This skin closes the top of a drone's centre wing. Datum: x aft, y from the centre line, z up.

- The wing section runs from x 89 to 728 at y 0, and from x 313 to 788 at y ±455, where removable outer wings begin. Its nominal thickness is 10.7% of the chord at the centre and 9.8% at the ends; round the centre line the back rises by up to 23 mm more.
- It is bonded to ASA ribs at y ±117.5, ±255, ±389, ±411 and ±452.5, and to the lower skin at nose and tail. Between the ribs it is also bonded to ASA stringers 8 mm high, at 36% and 51.5% of the chord from y ±117.5 to ±389, and to an ASA rear spar at x 631.5 from y ±117.5 to ±452.5. A rim taped under the edges of the hatch and cover openings carries the lids' gaskets.
- Hatch: x 282 to 585, y ±105, corners R14, ends bulging 8 forward and 17 aft, with an R10 lobe at x 273. Rear cover: 100 × 122, corners R38, centred at x 665. Gaps round both: 1 mm at most.
- Access to M5 bolt heads (8.5 across) at x 192 and 599, y ±99. Flush 30 mm lock cups at x 450, y ±429.
- Suction up to 1.8 kPa; sun and rain.
- 40 a year.

The skin must hold a smooth wing shape between its ribs, which stand 135 mm apart beside the hatch, and grow with them in the sun. I make it of ASA, like the ribs, thermoformed in one piece, trimmed on a router and painted.

The wall is 1.2 mm. As a strip clamped at two of these ribs, it sees 0.0018 × 135² / (2 × 1.2²) = 11 MPa under full suction, against about 40 MPa for ASA. Ahead of the hatch the ribs are 232.5 mm apart, and a flat strip would see 34 MPa; the skin's curve should lower this, which a test must show.

It ends at y ±454.6, which leaves 0.4 mm to the joint plane on this side. At the nose its edge is cut upright, so a router can trim it from above.

The hatch and cover openings follow their lids at 0.8 mm, with the lobe for the latch included. Four 12 mm holes pass the heads of the M5 bolts. Two 31 mm holes leave 0.5 mm all round the lock cups.

CAD program (FreeCAD, mm):

```python
"""Centre upper skin."""

import math
import FreeCAD as App
import Part
from FreeCAD import Vector

SKIN = 1.2
GLUE = 0.08  # bond line
SEAM = 0.8  # gap round covers and between shells
LE_X, LE_Z, LE_SWEEP, LE_RISE = 91, 316, 26, 2.2  # leading edge, carried on to the centre line
TE_X, TE_Z, TE_SWEEP, TE_RISE = 679, 256, 13.4, 3.8  # trailing edge
THICK_ROOT, THICK_FALL = 10.7, 2  # per cent of the chord, and its fall in a metre of span
NOSE_TRIM = 1.35  # the skins are cut upright this far from their seam at the leading edge
ROOT_CAMBER, WING_CAMBER, CAMBER_BLEND = (0.1, 0.85), (0.22, 0.55), 240
NOSE_BLEND = (25, -14, 70, -22, 95)  # apex radius; shift in x and its width; shift in z and its width
TAIL_BLEND = (40, 40, 85, 25, 62)
HUMP, HUMP_HALF = 23, 235  # the fuselage's back above the wing
CURL_Y, CURL = 850, (34, 1, 2, 4)  # from here the edges curve into the tip: LE x, LE z, TE x, TE z
PANEL_Y, TIP_Y = 455, 1060  # the outer panels come off at PANEL_Y; the tip is a piece of its own
LOCK_X = 450
LOCK_Y = 429
LOCK_CUP_D = 30
HATCH_FRONT, HATCH_REAR, HATCH_HALF, HATCH_R = 282, 585, 105, 14
HATCH_BOW = (8, 17)  # front and rear edge bulge by this
HATCH_TAB_X, HATCH_TAB_R = 273, 10
COVER_X, COVER_L, COVER_W, COVER_R = 665, 100, 122, 38
POD_BOLT_X = (192, 599)
POD_BOLT_Y = 99
BOLT_HOLE = 12
SIDES = (1, -1)  # right, left


def tan(degrees):
    return math.tan(math.radians(degrees))


def steps(a, b, count):
    return [a + (b - a) * k / count for k in range(count + 1)]


def curve(point, a=0.0, b=1.0, count=20):
    """A cubic spline along point(s), from s = a to b, with the true tangents at its ends."""
    e = (b - a) / count / 100
    start, end = [(point(s + e) - point(s - e)) * 50 for s in (a, b)]
    p = [point(s) for s in steps(a, b, count)]
    # second derivatives at the points
    bend = [(p[1] - p[0] - start) * 6]
    bend += [(p[k - 1] - p[k] * 2 + p[k + 1]) * 6 for k in range(1, count)]
    bend += [(p[-2] - p[-1] + end) * 6]
    diagonal = [2.0] + [4.0] * (count - 1) + [2.0]
    for k in range(1, count + 1):
        w = 1 / diagonal[k - 1]
        diagonal[k] -= w
        bend[k] = bend[k] - bend[k - 1] * w
    bend[count] = bend[count] * (1 / diagonal[count])
    for k in range(count - 1, -1, -1):
        bend[k] = (bend[k] - bend[k + 1]) * (1 / diagonal[k])
    poles = [p[0], p[0] + start * (1 / 3)]
    poles += [p[k] - bend[k] * (1 / 6) for k in range(1, count)]
    poles += [p[-1] - end * (1 / 3), p[-1]]
    spline = Part.BSplineCurve()
    spline.buildFromPolesMultsKnots(
        poles, [4] + [1] * (count - 1) + [4], [float(k) for k in range(count + 1)], False, 3)
    return spline.toShape()


def wing_edges(y):
    """Leading edge x, z and trailing edge x, z at span y."""
    def line(x, z, sweep, rise, blend):
        radius, dx, wx, dz, wz = blend
        run = math.hypot(y, radius)
        return x + run * tan(sweep) + dx * math.exp(-(y / wx) ** 2), z + run * tan(rise) + dz * math.exp(-(y / wz) ** 2)
    curl = max(0.0, (abs(y) - CURL_Y) / (TIP_Y - CURL_Y)) ** 3
    straight = line(LE_X, LE_Z, LE_SWEEP, LE_RISE, NOSE_BLEND) + line(TE_X, TE_Z, TE_SWEEP, TE_RISE, TAIL_BLEND)
    return [v + c * curl for v, c in zip(straight, CURL)]


def airfoil(s):
    """Place along the chord (in chords) and half thickness (0 to 1); s is 0 at the nose and 1 at the tail."""
    root = math.sqrt(2) * math.sin(s * math.pi / 4)
    u = root * root
    return u, 2.8 * root * (1 - u) * (1 - 0.23 * u)


def camber(y, u):
    """Height of the camber line over the chord, in chords."""
    root, wing = (scale * u * (1 - u) * (dip - u) for scale, dip in (ROOT_CAMBER, WING_CAMBER))
    return wing + (root - wing) * math.exp(-(y / CAMBER_BLEND) ** 4)


def half_thickness(y, chord):
    return chord * (THICK_ROOT - THICK_FALL * abs(y) / 1000) / 200


def mould(y, side, s):
    """x, z on the inside of the upper (side 1) or lower (-1) skin."""
    x0, z0, x1, z1 = wing_edges(y)
    u, half = airfoil(s)
    half *= half_thickness(y, x1 - x0)
    if side > 0:  # the apex runs into the pod's nose, and the back rises towards the tail cone
        half *= 1 - 0.75 * math.exp(-(y / 60) ** 2 - u / 0.05)
        half += HUMP * u ** 1.7 * (1 - u) / 0.17 * math.exp(-(y / (0.6 * HUMP_HALF)) ** 2)
    return x0 + u * (x1 - x0), z0 + u * (z1 - z0) + camber(y, u) * (x1 - x0) + side * (half + GLUE / 2)


def wing_point(y, side, s, lift=0.0):
    """A point that stands off the mould by lift; the trailing edge is cut upright."""
    e = 1e-4
    (x, z), (xs, zs), (xy, zy) = mould(y, side, s), mould(y, side, s + e), mould(y + e, side, s)
    run = math.hypot(xs - x, zs - z)
    tx, tz = (xs - x) / run, (zs - z) / run
    nx, nz = -side * tz, side * tx
    lift *= math.hypot(1, ((xy - x) * nx + (zy - z) * nz) / e)
    back = -lift * nx / tx * s ** 6 if s > 0.1 else 0
    return Vector(x + lift * nx + back * tx, y, z + lift * nz + back * tz)


def wing_line(y, side, lift, a=0.0, b=1.0):
    return curve(lambda s: wing_point(y, side, s, lift), a, b)


def stations(y0, y1):
    return steps(y0, y1, max(4, round((y1 - y0) / (22 if y0 < 200 else 40))))


def skin(y0, y1, side):
    """A skin between two spans."""
    def section(y):
        nose = wing_point(y, side, 0.0)
        s, level = 0.01, nose.z
        for _ in range(30):
            s *= NOSE_TRIM / abs(wing_point(y, side, s, SKIN).z - level)
        top = wing_point(y, side, s, SKIN)
        foot = Vector(top.x, y, level)
        return Part.Wire([
            wing_line(y, side, 0.0),
            Part.makeLine(wing_point(y, side, 1.0), wing_point(y, side, 1.0, SKIN)),
            wing_line(y, side, SKIN, 1.0, s),
            Part.makeLine(top, foot),
            Part.makeLine(foot, nose),
        ])
    return Part.makeLoft([section(y) for y in stations(y0, y1)], True, False, False, 8)


HEIGHT = 600  # cutters run from the ground through everything


def upright(shape):
    return [e for e in shape.Edges if e.BoundBox.ZLength > HEIGHT / 2]


def drill(d, *places):
    """Cutters for holes right through."""
    return [Part.makeCylinder(d / 2, HEIGHT, Vector(x, y, 0)) for x, y in places]


CENTRE = (-PANEL_Y + SEAM / 2, PANEL_Y - SEAM / 2)


def hatch_prism(grow=0.0):
    half = HATCH_HALF + grow

    def corner_shift(bow):
        """How far the corners move out when the bowed edge grows."""
        radius = (HATCH_HALF ** 2 + bow ** 2) / (2 * bow)
        return math.sqrt((radius + grow) ** 2 - half ** 2) - (radius - bow)

    x0 = HATCH_FRONT - corner_shift(HATCH_BOW[0])
    x1 = HATCH_REAR + corner_shift(HATCH_BOW[1])
    a, b, c, d = Vector(x0, half, 0), Vector(x0, -half, 0), Vector(x1, -half, 0), Vector(x1, half, 0)
    front = Part.Arc(a, Vector(HATCH_FRONT - HATCH_BOW[0] - grow, 0, 0), b).toShape()
    rear = Part.Arc(c, Vector(HATCH_REAR + HATCH_BOW[1] + grow, 0, 0), d).toShape()
    outline = Part.Wire([front, Part.makeLine(b, c), rear, Part.makeLine(d, a)])
    hatch = Part.Face(outline).extrude(Vector(0, 0, HEIGHT))
    hatch = hatch.makeFillet(HATCH_R + grow, upright(hatch))
    tab = Part.makeCylinder(HATCH_TAB_R + grow, HEIGHT, Vector(HATCH_TAB_X, 0, 0))
    hatch = hatch.fuse(tab).removeSplitter()
    # the hollow corners beside the tab
    corners = [e for e in upright(hatch)
               if e.CenterOfMass.x < HATCH_FRONT and 1 < abs(e.CenterOfMass.y) < 2 * HATCH_TAB_R]
    return hatch.makeFillet(4 - grow, corners)


def cover_prism(grow=0.0):
    length, width = COVER_L + 2 * grow, COVER_W + 2 * grow
    cover = Part.makeBox(length, width, HEIGHT, Vector(COVER_X - length / 2, -width / 2, 0))
    return cover.makeFillet(COVER_R + grow, upright(cover))


POD_BOLTS = [(x, s * POD_BOLT_Y) for x in POD_BOLT_X for s in SIDES]

piece = skin(*CENTRE, 1)
cutters = [hatch_prism(SEAM), cover_prism(SEAM)]
cutters += drill(BOLT_HOLE, *POD_BOLTS)
cutters += drill(LOCK_CUP_D + 1, *[(LOCK_X, s * LOCK_Y) for s in SIDES])

result = piece.cut(cutters)
Part.show(result)
```
